Each of a robot's two 4 m mast columns needs a foot, so that it can be completed lying down and then stood on the chassis. Positions (u, v) in mm are from the column's inner front corner, u outward, v back.

- Column: 60 x 205, with M10 threads in its end at (47, 15), (13, 72), (30, 130) and (30, 188).
- Pedestal below: M10 threads at u = 16 and 44, v = -17 and 223; holes for 8 mm pins at (30, -17) and (30, 223); 20 mm recesses, 12 deep, under the column's four screws.
- Load: 0.7 kN m fore and aft per column, from an emergency stop with full load.
- Room on the pedestal: u = -8 to 68, v = -35 to 240, but only to u = 61 beside a round spacer, 22 mm across, that stands at (72, 90).
- The other column is a mirror image.
- Number: 600 a year.

The foot is a flat plate between two screw patterns, so it is laser-cut from 12 mm S235, drilled and zinc-plated. The column's screws go in from below, and their heads sink into the pedestal's recesses. The pedestal's screws go in from above, outside the column, where a key reaches them.

The plate is as wide as the column, 60, and 275 long, which leaves 17 to 18 mm beyond the outer screws.

The moment pulls on one pair of pedestal screws: 0.7 kN m / 0.24 m = 2.9 kN. At the rear they are 35 mm from the column's last screw, so the plate bends with 102 N m. The section through that screw's hole is 49 x 12, with a modulus of 1,176 mm³, and sees 87 MPa.

All holes are plain and go right through. Turned over, the same plate fits the other column.

The model, in FreeCAD:

```python
"""Foot plate."""

import FreeCAD as App
import Part
from FreeCAD import Vector

CLEAR = {3: 3.4, 4: 4.5, 5: 5.5, 6: 6.6, 8: 9, 10: 11, 12: 13.5}  # ISO 273, medium
PEDESTAL_Y = (60, 335)
PEDESTAL_T = 12
COLUMN_Y = 95
COLUMN_W = 60
PORTS = [(47, 15), (13, 72), (30, 130), (30, 188)]  # M10 screw ports, from the inner front corner
MAST_BOLTS = [(u, v) for u in (16, 44) for v in (-17, 223)]
MAST_DOWEL, MAST_DOWELS = 8, [(COLUMN_W / 2, v) for _, v in MAST_BOLTS[:2]]


def holes(d, spots):
    return [Part.makeCylinder(d / 2, PEDESTAL_T + 2, Vector(u, v, -1)) for u, v in spots]


front, back = [y - COLUMN_Y for y in PEDESTAL_Y]
plate = Part.makeBox(COLUMN_W, back - front, PEDESTAL_T, Vector(0, front, 0))
corners = [e for e in plate.Edges if e.BoundBox.ZLength > PEDESTAL_T / 2]
plate = plate.makeFillet(4, corners)

result = plate.cut(holes(CLEAR[10], PORTS + MAST_BOLTS) + holes(MAST_DOWEL, MAST_DOWELS))
Part.show(result)
```
